The middle one of a model rover's three axles must follow the table without carrying the body, so its bearings have to let it rise and fall by at least 0.25 mm from rest while holding it fore and aft. Each bearing sits in an upright oblong hole, 4.0 mm wide and 6.0 mm high with round ends, in a 3 mm foam wall; the 2.0 mm steel axle rests 0.1 mm below the hole's centre, has 2.18 mm knurls that must pass through, and turns a 4.6 mm sleeve whose end face is 1.4 mm outside the wall. It carries only the pull of two light wheels, runs dry and is pressed in by hand; 100,000 are needed a year.

The float has to be upright, so the bush must not turn in the wall. An oblong barrel in the oblong hole ensures that without any mark for the pupil to line up.

The bore is a slot 2.3 mm wide and 2.8 mm high. A 2 mm axle can move 0.8 mm in it: from rest, 0.5 mm up and 0.3 mm down. Fore and aft it has 0.15 mm each way, and the 2.18 mm knurls still pass.

The barrel measures 4.4 × 6.4 mm, 0.4 mm more than the hole both ways, so the foam grips it. It is 2.8 mm long with a bevelled end. The flange, 7 × 9 mm and 1 mm thick, stops it on the wall and leaves the sleeve 0.4 mm of play. It covers the sleeve's end over the whole float.

Moulded acetal slides dry on steel and forms the slot directly with a core.

The model, in CadQuery:

```python
"""Middle bush. Drawn out along x to a slot; its oblong barrel stands it upright in the wall."""

import cadquery as cq

BOARD = 3.0
RUN_BORE = 2.3
LEAD_IN = 0.3
BUSH_D = 4.4
BUSH_L = 2.8
FLANGE_D, FLANGE_T = 7.0, 1.0
MIDDLE_FLOAT = 0.5  # the middle axle rides in upright slots: its wheels roll on the ground, and take no weight off the driven ones
MIDDLE_KEY = 2.0  # a middle bush is this much higher than wide

flange = (
    cq.Workplane("XY")
    .slot2D(MIDDLE_KEY + FLANGE_D, FLANGE_D)
    .extrude(FLANGE_T)
    .faces(">Z")
    .edges()
    .fillet(LEAD_IN)
)
barrel = (
    cq.Workplane("XY")
    .slot2D(MIDDLE_KEY + BUSH_D, BUSH_D)
    .extrude(-BUSH_L)
    .faces("<Z")
    .edges()
    .chamfer(LEAD_IN)
)
bore = (
    cq.Workplane("XY")
    .slot2D(MIDDLE_FLOAT + RUN_BORE, RUN_BORE)
    .extrude(BOARD, both=True)
)

reach = (MIDDLE_FLOAT + RUN_BORE) / 2 + 0.1
bush = (
    flange.union(barrel)
    .cut(bore)
    .faces("<Z or >Z")
    .edges(cq.selectors.BoxSelector((-reach, -reach, -BOARD), (reach, reach, BOARD)))
    .chamfer(LEAD_IN)
)

result = bush
```
